Guests shouldn't see or touch the drive in the robot's hip. Please close its front half.

All sizes are from the hip axis, which runs along x; y is back, z up. The drive is 110 in diameter from x 6 to 45. Its 82 mm barrel comes out toward -x, and a 68 mm boss meets it from +x. The bracket round it has corners 68 from the axis. A second drive crosses above, with its underside at z 56.

The thigh turns about this cover from -15° to 90°. It has a notch with walls at x ±51 and a hollow of radius 72.5. The rear half of the cover meets yours at y 0, and two 2.9 mm tapping screws come through it at x ±26, z -61, reaching 10 past the joint.

Nothing loads it but hands and knocks. 60 a year, indoors.

A part that turns inside a hollow wants to be round about the same axis. The cover is therefore half a drum of radius 71 and width 98, which leaves 1.5 to the thigh's hollow and 2 to each wall of its notch at every hip angle.

It is sintered in PA12 powder and painted, as 60 a year don't justify a mould. The wall of 2.5 puts the inside at 68.5, just past the bracket's corners. A wall of 4 would touch them. The rims are rounded to 10.

Both end walls have an 84 opening on the axis, which clears the barrel by 1 all round. The top is cut off at z 55, 1 below the crossing drive.

Two bosses of 8.8 diameter at the bottom take the tapping screws from behind, in the narrow space between drive and skin. The upper edge has no screw and relies on the drum's own stiffness.

The model, in CadQuery:

```python
"""Hip cover front."""

import cadquery as cq

WALL = 2.5
HIP_R = 71
HIP_HALF = 49
FAR = 500
HIP_COVER_TOP = 55
TIES = [(-26, -61), (26, -61)]
PILOT = 2.3
BOSS = 6.2 + 2.6


def drum_skin(r, half, edge, wall=0):
    return (
        cq.Workplane("YZ", origin=(wall - half, 0, 0))
        .circle(r - wall)
        .extrude(2 * (half - wall))
        .edges("<X or >X")
        .fillet(edge - wall)
    )


# Takes the screw bosses out of the room inside the skin.
bosses = cq.Workplane("XZ").pushPoints(TIES).circle(BOSS / 2).extrude(HIP_R)
room = drum_skin(HIP_R, HIP_HALF, 10, WALL).cut(bosses)

opening = cq.Workplane("YZ").circle(84 / 2).extrude(HIP_R, both=True)
front = (
    cq.Workplane("XY")
    .box(FAR, FAR, FAR, centered=(True, False, False))
    .translate((0, -FAR, HIP_COVER_TOP - FAR))
)

# pilot holes for tapping screws
pilots = cq.Workplane("XZ").pushPoints(TIES).circle(PILOT / 2).extrude(11)

result = (
    drum_skin(HIP_R, HIP_HALF, 10)
    .cut(room)
    .cut(opening)
    .intersect(front)
    .cut(pilots)
)
```
